Oil leaves a lubrication unit through this block, which stands on the tank's lid. It passes oil from a pipe inside the tank to the main line, and shares its pressure with a sensing tube.

Datum: centre of the block's base on the lid.

- From below: a G1/8 stud, 8 mm long, on the centre, through a 17 mm hole in the lid.
- Fixing points: M4 screws from below at y ±16, reaching 7.2 mm in.
- Main line: G1/4 stud, 12 mm long, leaving toward +y, 32 mm up.
- Sensing tube: G1/8 stud, 8 mm long, leaving toward +x at y -5, 32 mm up.
- Lid hole: sealed against splashes by an O-ring, 19 x 1.5 mm.

Pressure is up to 30 bar. Neighbouring parts leave 33 mm toward +x and 79 mm in height. On the lid itself a sheet-metal foot, 3 mm thick, leaves only 13 mm toward +x from y 18 on. Build rate: 1,500 a year.

Three threaded ports that share one pressure call for a solid block with straight drillings. I mill it from 6061-T6, which is light, does not rust under coolant and carries 30 bar easily at these walls.

The block is 25 x 40 x 44 mm, and its side clears the foot on the lid by 0.5 mm. A 4 mm hole rises from the base to 32 mm. There it meets a 5 mm hole from the main port, which runs on to meet the sensing port, so no drilling needs a plug.

The height leaves 5.4 mm of metal above the G1/4 thread. The sensing port's offset of 5 mm keeps 4.6 mm between the two threaded holes, which would otherwise cut into each other in so narrow a block.

The base has two M4 threads, 11 mm deep, and a groove 2 mm wide and 1.15 deep for the O-ring. The groove squeezes the cord by 23% and lies between the lid's hole and the screws. The pipe's own stud seals the pressure, so the O-ring only keeps splashes out. It does so at the lid's large hole alone: the two screw holes lie outside the ring and open into the tank, so coolant can creep under the block and down past the screws. A ring round each has no room: from a screw's 4.5 mm hole in the lid to the block's end there is only 1.75 mm, less than the groove's width of 2 mm. So each hole gets a thin bead of oil-resistant sealant round it on the lid before the block is set down. The screws are tightened while the sealant is wet, so that it spreads to a film and the block still rests on the lid. Whoever takes the block off has to clean both faces and lay new beads.

CAD program (build123d, mm):

```python
"""Outlet block."""

from build123d import *

M4 = (4, 0.7)
G1_8 = (9.728, 0.907)
G1_4 = (13.157, 1.337)
OUTLET_RING = 19
CORD = 1.5
GROOVE = (2, 1.15)
PORT_D = 5
G1_8_DEPTH = 9.5
G1_4_DEPTH = 13.5
CHANNEL_D = 2.5
CHECK_D = 4
OUTLET_W, OUTLET_L, OUTLET_H, OUTLET_Z, SENSING_Y, OUTLET_SCREW_Y, OUTLET_TAP = 25, 40, 44, 32, -5, 16, 11
UP, CUT = (Align.CENTER, Align.CENTER, Align.MIN), Mode.SUBTRACT


def revolved(*points, mode=Mode.ADD):
    """A body of revolution about z, through points (radius, z)."""
    with BuildSketch(Plane.XZ) as half:
        Polygon(*points, align=None)
    revolve(half.sketch, Axis.Z, mode=mode)


def tap_drill(thread):
    return round((thread[0] - thread[1]) * 20) / 20


def tapped(thread, depth):
    """A blind tapped hole, drilled 1.5 pitches deeper than its thread."""
    Hole(thread[0] / 2, depth)
    Hole(tap_drill(thread) / 2, depth + 1.5 * thread[1])


def facing(at, way):
    return Plane(at, z_dir=way).location


OUTLET_SCREWS = [(0, -OUTLET_SCREW_Y), (0, OUTLET_SCREW_Y)]


def ring_groove(bore):
    inner, (width, depth) = (bore + CORD - GROOVE[0]) / 2, GROOVE
    revolved((inner, 0), (inner + width, 0), (inner + width, depth), (inner, depth), mode=CUT)


with BuildPart() as block:
    Box(OUTLET_W, OUTLET_L, OUTLET_H, align=UP)
    ring_groove(OUTLET_RING)
    with Locations(facing((0, 0, 0), (0, 0, -1))):
        tapped(G1_8, G1_8_DEPTH)
        Hole(CHECK_D / 2, OUTLET_Z)
    with Locations(*[facing((x, y, 0), (0, 0, -1)) for x, y in OUTLET_SCREWS]):  # outside the O-ring: sealed with a bead of sealant on the lid
        tapped(M4, OUTLET_TAP)
    with Locations(facing((0, OUTLET_L / 2, OUTLET_Z), (0, 1, 0))):  # main line: G1/4 port
        tapped(G1_4, G1_4_DEPTH)
        Hole(PORT_D / 2, OUTLET_L / 2 - SENSING_Y + CHANNEL_D)
    with Locations(facing((OUTLET_W / 2, SENSING_Y, OUTLET_Z), (1, 0, 0))):  # sensing line
        tapped(G1_8, G1_8_DEPTH)
        Hole(CHANNEL_D / 2, OUTLET_W / 2)

result = block.part
```
